Each transformer needs its own printed code, for tracing it back to its test record.
- Surface: the plain left side wall of a plastic housing, 78 high and 33 deep, nearly upright.
- A welded seam runs up this wall, 8.5 mm behind its middle. It may stand slightly proud, so the code must stay clear of it.
- The code is centred on the wall's depth, with its middle 41 mm above the base.
- Code and plain text need at least 12 x 25 mm, reading along the height.
- The next unit may stand about 10 mm away; the code must add less than 0.5 mm to the width.
- Stored at -25 to 70 °C, used indoors.
- Quantity: 100,000 a year.

A code that differs on every unit cannot be moulded in. Inkjet or laser could mark the wall itself, but a label can be printed and checked beforehand, and a bad print then costs no housing. Self-adhesive polyester film, 0.15 mm thick, adds almost nothing to the width and holds print well.

The seam decides the width. From the wall's middle there are 8.5 mm to the weld, so the label is 15 mm wide and its edge stops 1 mm short. It then lies on one flat surface, and a proud weld cannot lift it or distort the code.

The height of 29 mm holds the 25 mm of print with 2 mm to spare at each end. With its middle at 41 mm, the label runs from 26.5 to 55.5 mm above the base. Corners of 1 mm radius resist peeling. The outline is a plain die cut.

CAD program (FreeCAD, mm):

```python
"""Code label, lying flat: its height runs along x, and the middle of its adhesive side is the origin."""

import FreeCAD as App
import Part
from FreeCAD import Vector

LABEL_T = 0.15
CODE_W = 15
CODE_H = 29
LABEL_R = 1

label = Part.makeBox(CODE_H, CODE_W, LABEL_T, Vector(-CODE_H / 2, -CODE_W / 2, 0))
corners = [
    e for e in label.Edges
    if e.BoundBox.ZLength > LABEL_T / 2
]
label = label.makeFillet(LABEL_R, corners)

result = label
Part.show(result)
```
